This body is the fixed ring gear and outer case of a two-stage planetary gearbox, 2,000 a year. Measured from its front face, a bearing housing of 89.03 mm enters 36 mm deep. Planets of 36 teeth, module 0.8 and 20°, orbit at 28.8 mm radius and run from 52.1 to 77.1 mm and from 97.1 to 112.1 mm; each stage has a 36-tooth sun. The front flange brings four M8 screws on a 100 mm circle, reaching 14.5 mm in, and a 6 mm dowel at 22.5°. At 117 mm an adapter with a 115 mm recess closes the rear, with four M6 screws on 103 mm, reaching 13 mm in, and a 5 mm dowel at 45°. At peak the teeth carry 300 Nm in the front stage and 75 Nm in the rear, reversing, in grease. The outside meets splashing water.

Sun and planets of 36 teeth call for a ring of 36 + 2 × 36 = 108, the same for both stages. So one broach can cut both, provided that nothing in the bore is smaller than the teeth. The 89 mm front seat clears the 88.4 mm roots, and the teeth run from 36 mm out through the rear face. Their ends also stop the bearing housing.

I turn the tube from 42CrMo4 already at 30 HRC. It can still be broached, and needs no later heating that would distort the ring. Zinc plating protects the outside. The tooth gaps are 0.03 mm wider than nominal for running play.

The outside is 114.96 mm, to slide into the adapter. Threads are 17 mm deep for the M8 and 15 mm for the M6, beyond the screws' reach. The M8 threads leave only 1.5 mm to the 89 mm seat. That is the thinnest wall and follows from the given screw circle.

The model, in CadQuery:

```python
"""Ring gear body."""

from math import acos, cos, degrees, dist, radians, sin, tan
import cadquery as cq

LEAD = 0.5
PLAY = 0.04
PITCH = {3: 0.5, 4: 0.7, 5: 0.8, 6: 1, 8: 1.25, 10: 1.5}
TAP_DRILL = {3: 2.5, 4: 3.3, 5: 4.2, 6: 5, 8: 6.8, 10: 8.5}
MODULE, PRESSURE_ANGLE = 0.8, 20
RING_TEETH = 108
THINNING = 0.03  # off each tooth: 9 arcmin of play at the output
FLANGE_SCREW_PCD = 100
FLANGE_DOWEL = (6, 12, 22.5)  # diameter, length, angle
BODY_D, BODY_L = 115, 117
RING_TIP_D, RING_ROOT_D = MODULE * (RING_TEETH - 2), MODULE * (RING_TEETH + 2.5)
BODY_SEAT_D, BODY_SEAT_L = 89, 36  # wider than the teeth's roots, so that the broach runs through
BODY_SCREW_PCD, BODY_DOWEL = 103, (5, 12, 45)
FLANGE_TAP_L, BODY_TAP_L = 17, 15


def polar(r, angle):
    return r * cos(radians(angle)), r * sin(radians(angle))


def circle_of(pcd, angles=(0, 90, 180, 270)):
    return [polar(pcd / 2, a) for a in angles]


def slope(length, angle):
    return length * tan(radians(angle))


def corners(section):
    """Points (radius, z) of a half section that is given by corners (diameter, z) and (diameter, z, chamfer)."""
    points, out = [(c[0] / 2, c[1]) for c in section], []
    for k, (corner, p) in enumerate(zip(section, points)):
        beside = (points[k - 1], points[(k + 1) % len(points)])
        out += [tuple(a + (b - a) * corner[2] / dist(p, q) for a, b in zip(p, q)) for q in beside] if len(corner) == 3 else [p]
    return out


def turned(section):
    """A turned piece: the half section revolved about z."""
    return cq.Workplane("XZ").polyline(corners(section)).close().revolve(360, (0, 0, 0), (0, 1, 0))


def hole_section(d, depth, lead):
    """A blind hole from z = 0 downward, with its lead-in and the drill's point."""
    return [(0, 0), (d + 2 * lead, 0), (d, -lead), (d, -depth), (0, -depth - slope(d / 2, 20))]


def tapped_section(size, length):
    """A tapped blind hole; the drill goes two pitches deeper than the tap."""
    core, depth = TAP_DRILL[size], length + 2 * PITCH[size]
    return [(0, 0), (size, 0), (size, -length), (core, -length), (core, -depth), (0, -depth - slope(core / 2, 20))]


def from_front(section, places):
    tool = turned(section).rotate((0, 0, 0), (1, 0, 0), 180).val()
    return cq.Workplane("XY").pushPoints(places).eachpoint(lambda loc: tool.moved(loc), True)


def from_rear(section, places):
    tool = turned(section).val()
    return cq.Workplane("XY", origin=(0, 0, BODY_L)).pushPoints(places).eachpoint(lambda loc: tool.moved(loc), True)


def flank(teeth, radius, thinning):
    """Half the angle of an involute tooth at that radius."""
    pitch_r, involute = MODULE * teeth / 2, lambda a: tan(a) - a
    base_r = pitch_r * cos(radians(PRESSURE_ANGLE))
    return 90 / teeth + degrees(involute(radians(PRESSURE_ANGLE)) - involute(acos(base_r / radius)) - thinning / 2 / pitch_r)


def toothed(workplane, teeth, root_r, tip_r, thinning):
    """The outline of a spur gear with a gap on +x, whose flanks run from root_r to tip_r."""
    radii, pitch = (root_r, (root_r + tip_r) / 2, tip_r), 360 / teeth

    def side(middle, way):
        return [polar(r, middle + way * flank(teeth, r, thinning)) for r in radii]

    outline = workplane.moveTo(*side(pitch / 2, -1)[0])
    for middle in ((k + 0.5) * pitch for k in range(teeth)):
        rising, falling = side(middle, -1), side(middle, 1)
        outline = (
            outline.threePointArc(rising[1], rising[2])
            .threePointArc(polar(tip_r, middle), falling[2])
            .threePointArc(falling[1], falling[0])
            .threePointArc(polar(root_r, middle + pitch / 2), side(middle + pitch, -1)[0])
        )
    return outline.close()


FLANGE_SCREWS = circle_of(FLANGE_SCREW_PCD)
FLANGE_DOWELS, BODY_DOWELS = circle_of(FLANGE_SCREW_PCD, FLANGE_DOWEL[2:]), circle_of(BODY_SCREW_PCD, BODY_DOWEL[2:])
BODY_SCREWS = circle_of(BODY_SCREW_PCD)


def dowel_hole(dowel):
    return hole_section(dowel[0], dowel[1] / 2 + 1.5, 0.3)


BODY = [(BODY_SEAT_D, 0, LEAD), (BODY_D - PLAY, 0, 0.3), (BODY_D - PLAY, BODY_L, LEAD), (RING_TIP_D, BODY_L, 1),
        (RING_TIP_D, BODY_SEAT_L), (BODY_SEAT_D, BODY_SEAT_L)]

gaps = toothed(
    cq.Workplane("XY", origin=(0, 0, BODY_SEAT_L)), RING_TEETH, RING_TIP_D / 2 - 0.2, RING_ROOT_D / 2, -THINNING
).extrude(BODY_L - BODY_SEAT_L)

result = (
    turned(BODY)
    .cut(gaps)
    .cut(from_front(tapped_section(8, FLANGE_TAP_L), FLANGE_SCREWS))
    .cut(from_front(dowel_hole(FLANGE_DOWEL), FLANGE_DOWELS))
    .cut(from_rear(tapped_section(6, BODY_TAP_L), BODY_SCREWS))
    .cut(from_rear(dowel_hole(BODY_DOWEL), BODY_DOWELS))
)
```
